- Purpose: gives the screws of a removable machine cover something to hold in.
- The cover is a folded 2 mm steel sheet, 486 deep. It sits between two flat 2 mm end sheets and must come off by undoing screws from outside.
- Each end sheet has a 4.5 mm hole for an M4 x 10 screw. The hole's centre lies 6 from the cover's inner face, and the two holes are in line.
- The part stays with the cover when that is taken off.
- Load: the cover's weight and a knock by hand.
- Three to a cover, two covers to a machine: 180 a year.

The cover's own edge can't hold these screws: 2 mm of steel gives M4 fewer than three turns, and the screw comes in along the sheet, not through it. A bar across the full depth gives each end a proper thread.

I use 12 mm square steel. Laid flat on the cover's inner face, its middle is 6 away, right where the holes are, and 4 mm of metal remain round the thread. Flat faces also make it easy to weld to the sheet.

It is sawn to 486, the cover's depth. The end sheets then draw up against the bar's ends and aren't pulled inward when the screws are tightened.

Both ends are drilled 13 deep and tapped M4 for 10 in a jig. A screw enters 8, so it never bottoms. The bar is the same either way round.

The model, in OpenSCAD:

```openscad
// Wrap bar.

$fn = 96;

SHEET = 2;
HOUSING_DEPTH = 490;
UPRIGHT_DEPTH = HOUSING_DEPTH - 2 * SHEET;
WRAP_BAR = 12;
THREAD_PITCH = 0.7;  // M4
SCREW_D = 4;
SCREW_LENGTH = 10;

// Thread that ends two pitches past the screw's tip, in a hole three pitches deeper.
// The screw's head bears at the origin and the hole runs along +z.
module tap(d, length, pitch) {
    thread = length + ceil(2 * pitch);
    cylinder(d = d, h = thread);
    cylinder(d = d - pitch, h = thread + ceil(3 * pitch));
}

module wrap_bar() {
    difference() {
        cube([WRAP_BAR, UPRIGHT_DEPTH, WRAP_BAR], center = true);
        // the heads bear on the housing's sheet, outside the bar's ends
        for (way = [-1, 1])
            translate([0, way * HOUSING_DEPTH / 2, 0])
                rotate([way * 90, 0, 0])
                    tap(SCREW_D, SCREW_LENGTH, THREAD_PITCH);
    }
}

wrap_bar();
```
